A toothed belt, 15 mm wide, pulls a carriage along a beam. Its two cut ends meet at the carriage, where a toothed grip presses them against the part to be designed. Depths are in mm from the carriage plate's rear face, into the beam.

- Belt: its back lies at 13.5, the roots of its teeth at 15.2.
- Grip: on the toothed side, 72 long and 26.6 high, with four M3 threads at ±22.5 along and ±10.2 up from the middle.
- Beam: an open channel 28 high and 23 deep, in which the part travels without touching.
- Carriage plate: 190 long, with M4 screws from its front at ±89.5 along and ±8 up.
- The belt must be gripped outside the beam, before the carriage plate is there.
- Pull: up to 130 N.
- 200 a year.

The belt's ends are joined first and the carriage comes later, so this part has two separate sets of screws. It is a bar of 6061, milled to 190 × 26.6 × 15.2 mm, which leaves 0.7 mm to the beam's channel above and below.

A groove 15.2 wide and 1.7 deep runs along its inner face and takes the belt's back. That is the belt's thickness without teeth, so the grip comes down on the teeth and the belt can't slip out sideways.

The grip's M3 screws come from the carriage side. Their heads lie in a recess 70 long and 5.5 deep; a 3 mm head stays 2.5 below the face, clear of the carriage plate.

At each end two M4 threads, 10 deep, take the carriage's screws. With their drill points they reach 12.1 mm and stop short of the belt's groove at 13.5.

CAD program (CadQuery, mm):

```python
"""Belt anvil. With the grip it is closed on the belt's ends outside the beam, and laid into the open channel; the carriage is screwed to its ends."""

import math
import cadquery as cq

PITCH = {3: 0.5, 4: 0.7, 5: 0.8, 6: 1.0, 8: 1.25}  # ISO metric coarse
CLEAR = {3: 3.4, 4: 4.5, 5: 5.5, 6: 6.6, 8: 9}
PULLEY_TEETH, TOOTH_PITCH, TOOTH_BELT_W = 18, 5, 15  # HTD 5M
PULLEY_R = PULLEY_TEETH * TOOTH_PITCH / (2 * math.pi)
BELT_BACK = 1.13
BELT_LAND = 0.57
CAR_L = 190
CAR_BACK = -29
GRIP_L = 70
GRIP_H = 26.6
GRIP_SUNK = 5.5
GRIP_SCREWS = [(y, z) for y in (-22.5, 22.5) for z in (-10.2, 10.2)]
ANVIL_SCREWS = [(y, z) for y in (-89.5, 89.5) for z in (-8, 8)]

GRIP_FACE = BELT_LAND - PULLEY_R

belt_channel = (
    cq.Workplane("YZ", origin=(-PULLEY_R - BELT_BACK - CAR_BACK, 0, 0))
    .rect(CAR_L, TOOTH_BELT_W + 0.2)
    .extrude(20)
)
grip_seat = cq.Workplane("YZ").rect(GRIP_L, GRIP_H).extrude(GRIP_SUNK)

anvil = (
    cq.Workplane("YZ")
    .rect(CAR_L, GRIP_H)
    .extrude(GRIP_FACE - CAR_BACK)
    .edges("|X")
    .fillet(2)
    .cut(belt_channel)
    .cut(grip_seat)
    .pushPoints(GRIP_SCREWS)
    .circle(CLEAR[3] / 2)
    .cutBlind(20)
    # Blind threads, drilled three pitches deeper.
    .pushPoints(ANVIL_SCREWS)
    .circle(4 / 2)
    .cutBlind(10)
    .pushPoints(ANVIL_SCREWS)
    .circle((4 - PITCH[4]) / 2)
    .cutBlind(10 + 3 * PITCH[4])
)

result = anvil
```
